- Job: carries the rubber-like end buffer of a travelling welding gantry and passes its push into a bracket.
- Datum: the buffer's axis, which runs along the track.
- In front: a polyurethane buffer 100 mm across and 100 mm long, with a central M12 stud 25 mm long.
- Behind: the square end of a steel tube 90 × 90 mm with a 6 mm wall, centred on the axis and open inside.
- Load: about 40 kN along the axis (estimate), when the gantry runs into its two end stops at full speed with both drives pushing at their joint peak of 30 kN.
- The buffer wears and is changed from the front; nobody can reach into the tube.
- Indoors, with dust and spatter.
- 20 a year.

The buffer must come off from the front, so the plate itself holds the thread: M12, straight through. At 12 mm thick it gives one diameter of thread, and the rest of the 25 mm stud runs free into the hollow tube.

The plate is 110 mm square with 10 mm corners. That backs the whole 100 mm buffer and leaves a 10 mm ledge round the 90 mm tube for a fillet weld.

Under 40 kN the buffer presses with 40,000 / 7,854 = 5.1 MPa. Over the tube's 78 mm opening, a plate held at its edges sees 0.308 × 5.1 × 78² / 12² = 66 MPa, so S235 is enough.

It is laser-cut. The thread is finished after welding, since heat would distort it.

CAD program (OpenSCAD, mm):

```openscad
// Buffer plate.

$fn = 96;

w = 110;
h = 110;
r = 10;
thickness = 12;
d = 12;

eps = 0.01;

module rounded(w, h, r) {
    offset(r = r)
        square([w - 2 * r, h - 2 * r], center = true);
}

rotate([90, 0, 0])
    difference() {
        linear_extrude(height = thickness)
            rounded(w, h, r);
        translate([0, 0, -eps])
            cylinder(d = d, h = thickness + 2 * eps);
    }
```
